Design the wetted body of a hand diaphragm valve for acids, bases and ultrapure water, 5 to 100 °C, 6 bar cold. We need 5,000 a year. Heights are from the panel, on the valve's vertical axis.

- Panel: M5 screws at (24, -36.5) and (-24, 36.5).
- Tubes: 3/4 inch PFA, flared, along X at height 22; port ends 70 from the axis, 16 bore, 1-20 UNEF.
- Diaphragm: 61.6 across, its flat rim at 48. Its underside dips as a 55 radius sphere to 42.5. A tongue, 58.8 to 61.6 across, hangs 1.5 below the rim. A bar presses it shut along Y with up to 2,100 N.
- Bonnet: 61.6 spigot; 69.2 flange landing at 59.5, with edge notches 8.4 wide, inward to radius 32.9, at 45, 90, 135, 225, 270 and 315 degrees from X. It must not turn.
- O-ring round the spigot: 1.8 cord.
- Clamp ring: M72 x 2, from 44.5 up, pulling with 4,000 N.

The liquids call for unfilled PFA, and the shape for injection moulding. A weir along Y parts inlet from outlet and meets the diaphragm. It is about 9 mm wide at the top and hollow, with a crest of 3.4 to 4 mm, bead included, so that it does not sink. Beads 1.4 mm wide and 0.3 mm high run along it and round the rim, to gather the load on a narrow land.

The wells have walls of 3 to 4 mm and see under 3 MPa of hoop stress. The base is cored from below, and gussets carry the collar's floor. At its thread root the collar sees about 5 MPa from the 4,000 N.

The groove gives the tongue 0.1 to 0.2 mm of play. Six lugs, 8 mm wide and 2.8 mm high, fill the bonnet's notches. A 1.35 mm deep gland squeezes the O-ring by 25%. The bores widen outward at 0.6 degrees, for the pins and for draining. Two splayed feet, stiffened by hollow ramps, take the screws.

CAD program (build123d, mm):

```python
"""Body."""

from math import radians, sqrt, tan
from build123d import *

DRAFT, BORE_DRAFT = 1, 0.6
LEAN, BORE_LEAN = tan(radians(DRAFT)), tan(radians(BORE_DRAFT))
PLAY = 0.2  # a side, between mouldings
WALL = 4  # walls that carry pressure or the stem's thrust
RIB = 2.2
BASE_L, BASE_W, BASE_H, BASE_WALL, PORT_Z, BARREL_R = 69, 39, 28, 3, 22, 11
FOOT_X, FOOT_Y, FOOT_R, FOOT_T, FOOT_SPLAY, FOOT_HOLE = 24, 36.5, 10, 4.8, 30, 5.5  # clearance for M5
FOOT_TOP = Plane((0, -FOOT_Y, FOOT_T), z_dir=(0, -LEAN, 1))
RAMP_X, RAMP_Y, RAMP_SLOPE = 13, 30, 25
RAMP_TOP = Plane((0, -RAMP_Y, FOOT_T), z_dir=(0, -tan(radians(RAMP_SLOPE)), 1))
POST_X, POST_R, POST_OUT = 11, 7, 2
DECK_R, GUSSET_T, GUSSET_X = 26, 3.6, (4.5, 13, 29.5)
COLLAR_D = 72
COLLAR_Z = 42.6
COLLAR_TOP = 59.5
LEDGE_Z, LEDGE_R = 48, 31
BOWL_R, BOWL_DEPTH, BOWL_BLEND = 55, 5.5, 6  # spherical seat
BEAD_R, BEAD_W, BEAD_H, BEAD_EDGE = 27.8, 1.4, 0.3, 0.25  # sealing beads round the rim and along the weir
WELL_R, WELL_FOOT_R, WELL_Z, WELL_EDGE, WEIR_T, WEIR_SLOT, WEIR_DRAFT = 19, 11, 16, 1.5, 10.6, 1.8, 2
KEY_ANGLES, KEY_W, KEY_H = (45, 90, 135, 225, 270, 315), 8, 2.8  # none at 0 and 180, so the bonnet fits only two ways, half a turn apart
GLAND_R = 33.1
GLAND_H = 1.35
BORE = 16
PORT_D = 25.4
PORT_END, NOSE_X, NOSE_D, NOSE_CONE, THREAD_X0, THREAD_X1 = 70, 58, 20, 1.4, 38, 56
SKIN_T = 1
SEAT_Z = LEDGE_Z - BOWL_DEPTH
DISC_R = LEDGE_R - PLAY
TONGUE_W = 1.4
TONGUE_H = 1.5
NIPPLE_R, NIPPLE_H, NIPPLE_SLOPE, NIPPLE_BLEND = 7, 6, 60, 2
FLANGE_R = 34.6
UP = (Align.CENTER, Align.CENTER, Align.MIN)


def corner(sketch, x, y):
    return sketch.vertices().sort_by_distance((x, y))[0]


def lathe(*points, axis=Axis.Z):
    """A solid of revolution from a straight-sided half section in the XZ plane."""
    with BuildPart() as solid:
        with BuildSketch(Plane.XZ):
            Polygon(*points, align=None)
        revolve(axis=axis)
    return solid.part


def above_seat(gap, radius=LEDGE_R, height=40, nipple=False):
    """The room that lies more than gap above the seat, whose lowest point is at z = 0; with nipple, it also clears the diaphragm's nipple."""
    ball, ledge = BOWL_R - gap, BOWL_DEPTH + gap
    lip = (sqrt(ball**2 - (BOWL_R - ledge) ** 2), ledge)
    with BuildPart() as room:
        with BuildSketch(Plane.XZ) as half:
            with BuildLine():
                RadiusArc((0, gap), lip, -ball)
                Polyline(lip, (radius, ledge), (radius + (height - ledge) * BORE_LEAN, height), (0, height), (0, gap))
            make_face()
            fillet(corner(half, *lip), BOWL_BLEND + gap)
            if nipple:
                cover = gap - SKIN_T
                brow, top = NIPPLE_R + cover * tan(radians(NIPPLE_SLOPE / 2)), NIPPLE_H + cover
                root = brow + top / tan(radians(NIPPLE_SLOPE))
                Polygon((0, 0), (root, 0), (brow, top), (0, top), align=None, mode=Mode.SUBTRACT)
                fillet(corner(half, root, gap), NIPPLE_BLEND)
                fillet(corner(half, brow, top), 1 + cover / 2)
        revolve()
    return room.part


def beads():
    """One bead runs round the ledge and one along the weir: they gather the rubber's load on a narrow land."""
    with BuildPart() as ridges:
        with BuildSketch(Plane.XY.offset(-1)) as plan:
            Circle(BEAD_R + BEAD_W / 2)
            Circle(BEAD_R - BEAD_W / 2, mode=Mode.SUBTRACT)
            Rectangle(BEAD_W, 2 * BEAD_R)
            fillet(plan.vertices().filter_by_position(Axis.X, -BEAD_W, BEAD_W), 0.6)
        extrude(amount=2 * BOWL_DEPTH)
        add(above_seat(0), mode=Mode.SUBTRACT)
        fillet(ridges.edges(Select.NEW), BEAD_EDGE)
    return ridges.part


def keys(play):
    """The lugs on the collar that keep the bonnet from turning or, with play, their notches in its flange."""
    with BuildSketch() as plan:
        for angle in KEY_ANGLES:
            with PolarLocations(FLANGE_R, 1, angle):
                Rectangle(2 * WALL, KEY_W + 2 * play)
        Circle(FLANGE_R + play, mode=Mode.INTERSECT)
        Circle(GLAND_R - play, mode=Mode.SUBTRACT)
    return plan.sketch


def well(grow):
    """The round-bottomed well under the seat, which the weir parts into inlet and outlet."""
    with BuildPart() as room:
        with BuildSketch(Plane.XZ) as half:
            heel = (WELL_FOOT_R + 0.75 * grow, WELL_Z - grow)
            Polygon((0, heel[1]), heel, (WELL_R + grow, LEDGE_Z), (0, LEDGE_Z), align=None)
            fillet(corner(half, *heel), 5 + grow)
        revolve()
    return room.part


def port_bore():
    """The tapered bore of the +X port."""
    return Pos(Z=PORT_Z) * lathe((0, 0), (0, BORE / 2 - PORT_END * BORE_LEAN), (PORT_END, BORE / 2), (PORT_END, 0), axis=Axis.X)


def foot_hollow():
    """The room under the front foot's ramp."""
    with BuildPart() as room:
        with BuildSketch():
            with Locations(((RAMP_X + FOOT_X + FOOT_R) / 2, -(RAMP_Y + BASE_W / 2) / 2)):
                RectangleRounded(FOOT_X + FOOT_R - RAMP_X - 2 * BASE_WALL, RAMP_Y - BASE_W / 2 - 0.4, 0.8)
        extrude(amount=3 * FOOT_T, taper=DRAFT)
        split(bisect_by=RAMP_TOP.offset(-WALL), keep=Keep.BOTTOM)
    return room.part


def foot():
    """The front foot: a splayed lug, stiffened at its root by a hollow ramp."""
    with BuildSketch() as plan:
        with BuildLine():
            toe = CenterArc((FOOT_X, -FOOT_Y), FOOT_R, 180 + FOOT_SPLAY, 180 - FOOT_SPLAY - DRAFT)
            Polyline(toe @ 0, toe @ 0 - (toe % 0) * 3 * FOOT_R, toe @ 1 + (toe % 1) * 2 * FOOT_R, toe @ 1)
        make_face()
    with BuildPart() as ramp:
        extrude(plan.sketch, 3 * FOOT_T)
        split(bisect_by=RAMP_TOP, keep=Keep.BOTTOM)
        split(bisect_by=Plane((RAMP_X, -RAMP_Y, 0), z_dir=(1, LEAN, 0)))
    with BuildPart() as lug:
        extrude(plan.sketch, 2 * FOOT_T)
        split(bisect_by=FOOT_TOP, keep=Keep.BOTTOM)
        add(ramp.part)
        add(foot_hollow(), mode=Mode.SUBTRACT)
        with Locations((FOOT_X, -FOOT_Y)):
            Hole(FOOT_HOLE / 2)
    return lug.part


end, side, collar = BASE_L / 2, BASE_W / 2, COLLAR_D / 2
posts = [(-POST_X, POST_R - POST_OUT - side), (POST_X, side + POST_OUT - POST_R)]
port = [(THREAD_X0 - 1, BARREL_R), (THREAD_X0, PORT_D / 2), (THREAD_X1, PORT_D / 2), (NOSE_X, NOSE_D / 2 + (PORT_END - NOSE_X) * BORE_LEAN),
        (PORT_END - NOSE_CONE, NOSE_D / 2), (PORT_END, NOSE_D / 2 - NOSE_CONE), (PORT_END, 0)]
barrel = Pos(Z=PORT_Z) * lathe(*port, *[(-x, r) for x, r in reversed(port)], axis=Axis.X)
with BuildPart() as hollow:  # the base is cored from below
    with BuildSketch():
        RectangleRounded(BASE_L - 2 * BASE_WALL, BASE_W - 2 * BASE_WALL, 2)
        with Locations(posts):
            Circle(POST_R - BASE_WALL)
        Rectangle(BASE_L, RIB, mode=Mode.SUBTRACT)
    cellar = extrude(amount=BASE_H - BASE_WALL, taper=BORE_DRAFT)
    with BuildSketch(Plane.YZ) as keel:
        with Locations((0, PORT_Z - BARREL_R)):
            Trapezoid(2 * BARREL_R, BASE_H, 90 + DRAFT, align=(Align.CENTER, Align.MIN))
        fillet(keel.vertices().group_by(Axis.Y)[0], BARREL_R - 1)
    extrude(amount=end, both=True, mode=Mode.SUBTRACT)
    add(well(BASE_WALL), mode=Mode.SUBTRACT)
with BuildPart() as saddle:  # cored from below and from each side, the weir is a box: two walls tied by crest, deck and rib
    for y, width, low, high in ((RIB / 2, WEIR_SLOT, BASE_H + 0.35, SEAT_Z - WALL), (WELL_R + WALL, WEIR_SLOT + 1, BASE_H + 0.1, COLLAR_Z - 0.3)):
        with BuildSketch(Plane.XZ.offset(-y)):
            with Locations((0, (low + high) / 2)):
                Rectangle(width, high - low)
    loft()
    mirror(about=Plane.XZ)
    with BuildSketch(Plane.XZ):
        Trapezoid(WEIR_SLOT + 3, BASE_H, 90 - WEIR_DRAFT, align=(Align.CENTER, Align.MIN))
    add(extrude(amount=side, both=True, mode=Mode.PRIVATE) & cellar)
with BuildPart() as envelope:
    Box(BASE_L, BASE_W - 1, LEDGE_Z, align=UP)
    with Locations(Pos(Z=PORT_Z) * Rot(Z=90)):
        Cone(DECK_R, collar + WALL, LEDGE_Z - PORT_Z, align=UP)
    Cylinder(collar - PLAY, COLLAR_Z + 1, rotation=(0, 0, 90), align=UP, mode=Mode.INTERSECT)
with BuildPart() as gussets:  # with a round deck they box in the collar's floor
    with BuildSketch(Plane.XZ):
        with Locations([(way * x, BASE_H - 1) for x in GUSSET_X for way in (1, -1)]):
            Rectangle(GUSSET_T, LEDGE_Z - BASE_H, align=(Align.CENTER, Align.MIN))
        with Locations((0, BASE_H)):
            Rectangle(COLLAR_D, BASE_WALL, align=(Align.CENTER, Align.MAX))
    extrude(amount=collar, both=True, taper=BORE_DRAFT)
    with Locations((0, 0, BASE_H)):
        Box(COLLAR_D, BASE_WALL, LEDGE_Z, align=UP)
    add(envelope.part, mode=Mode.INTERSECT)
with BuildPart() as passage:
    add([well(0), port_bore()])
    split(bisect_by=Plane((WEIR_T / 2, 0, PORT_Z), z_dir=(1, 0, tan(radians(WEIR_DRAFT)))))
    mirror(about=Plane.YZ)
with BuildPart() as body:
    with BuildSketch() as plan:
        ridge = end + side * LEAN
        Polygon((ridge, 0), (end, side), (-end, side), (-ridge, 0), (-end, -side), (end, -side), align=None)
        fillet([v for v in plan.vertices() if abs(v.Y) > 1], 2)
        with Locations(posts):
            Circle(POST_R)
    extrude(amount=BASE_H + 1)
    for way in (1, -1):
        split(bisect_by=Plane((0, way * side, BASE_H), z_dir=(0, way * LEAN, 1)), keep=Keep.BOTTOM)
    with PolarLocations(0, 2):  # front and rear feet
        add(foot())
    add([barrel, well(WALL), gussets.part])
    add([hollow.part, saddle.part], mode=Mode.SUBTRACT)
    add(lathe((0, COLLAR_Z - 1), (collar, COLLAR_Z + 0.5), (collar, COLLAR_TOP - 1), (collar - 1, COLLAR_TOP), (0, COLLAR_TOP)))
    add(Pos(Z=SEAT_Z) * (above_seat(-BEAD_H) - beads()), mode=Mode.SUBTRACT)
    add(passage.part, mode=Mode.SUBTRACT)
    fillet(body.edges(Select.NEW).filter_by_position(Axis.Z, SEAT_Z - 1, LEDGE_Z), WELL_EDGE)
    with BuildSketch(Plane.XY.offset(LEDGE_Z)):  # groove for the diaphragm's tongue
        Circle(LEDGE_R)
        Circle(DISC_R - TONGUE_W - PLAY / 2, mode=Mode.SUBTRACT)
    extrude(amount=-TONGUE_H - PLAY, mode=Mode.SUBTRACT)
    with BuildSketch(Plane.XY.offset(COLLAR_TOP)):  # gland of the O-ring
        Circle(GLAND_R)
    extrude(amount=-GLAND_H, mode=Mode.SUBTRACT)
    with BuildSketch(Plane.XY.offset(COLLAR_TOP)):
        add(keys(0))
    extrude(amount=KEY_H)

result = body.part
```
